The staff's controls sit on a panel in a sunk, flat-bottomed well, 72 by 180 mm, in the back of a robot's plastic skirt. From the well's centre there are four M5 rivet nuts at 21 mm to each side and 74 mm up and down, with heads 10 mm across and 1 mm proud, and an opening 40 mm wide and 128 mm high for what stands behind the panel. It carries a self-adhesive keypad of 46 × 60 mm, whose plug of up to 27 × 7 mm passes through 18 mm below the keypad's centre; a round switch for a 23 mm hole with a 26 mm rim; and a charging socket for a 24 mm hole with a 26 × 31 mm flange and two M3 screws at (−9.5, 12) and (9.5, −12) from its centre; it must take plugging and pressing by hand every day.

Everything mounts on a flat face, so the hatch is a flat plate, laser-cut from 2 mm aluminium and powder-coated white. Every hole comes from the same cut.

It measures 62 × 170 mm with 10 mm corners, which leaves 5 mm all round in the well and covers the opening by 11 mm at the sides. It rests on the rivet nuts' heads.

The three controls share the centre line. The keypad is on top, centred 35 mm up, where it is easiest to see. The switch sits at −12 mm and the socket at −44 mm, which leaves 4 mm between keypad and switch rim and 3.5 mm between rim and socket flange. The slot for the keypad's plug is 28 × 8 mm and lies under the keypad, so it is hidden and sealed by the adhesive. Its corners have a radius of only 1 mm: at 2 mm, a square-cornered plug of the full 27 × 7 mm would catch at each by 0.1 mm, and by 0.2 mm after coating. At 1 mm it clears them by 0.3 mm, and by 0.2 mm after coating. Switch and socket both fall inside the opening behind.

The part in CadQuery (millimetres):

```python
"""Hatch."""

import cadquery as cq

HATCH = (62, 170)
HATCH_T = 2
HATCH_SCREWS = (42, 148)
KEYPAD_AT, SWITCH_AT, SOCKET_AT = (0, 35), (0, -12), (0, -44)  # on the hatch
KEYPAD_TAIL_Y = -18
KEYPAD_SLOT = (28, 8)
SOCKET_HOLE, SOCKET_SCREWS = 24, [(-9.5, 12), (9.5, -12)]  # XLR socket, D size
CLEAR = {3: 3.4, 4: 4.5, 5: 5.5, 6: 6.6, 8: 9}


hatch = (
    cq.Workplane("XY")
    .rect(*HATCH)
    .extrude(-HATCH_T)
    .edges("|Z")
    .fillet(10)
    .faces(">Z")
    .workplane(origin=(0, 0, 0))
    .rarray(*HATCH_SCREWS, 2, 2)
    .hole(CLEAR[5])
)
for place, hole in ((SWITCH_AT, 23), (SOCKET_AT, SOCKET_HOLE)):  # main switch, charge socket
    hatch = hatch.pushPoints([place]).hole(hole)
hatch = hatch.pushPoints([(SOCKET_AT[0] + x, SOCKET_AT[1] + y) for x, y in SOCKET_SCREWS]).hole(3.2)

keypad_slot = (
    cq.Workplane("XY")
    .center(KEYPAD_AT[0], KEYPAD_AT[1] + KEYPAD_TAIL_Y)
    .rect(*KEYPAD_SLOT)
    .extrude(-HATCH_T)
    .edges("|Z")
    .fillet(1)
)
hatch = hatch.cut(keypad_slot)  # the keypad's plug passes here, square corners too

result = hatch
```
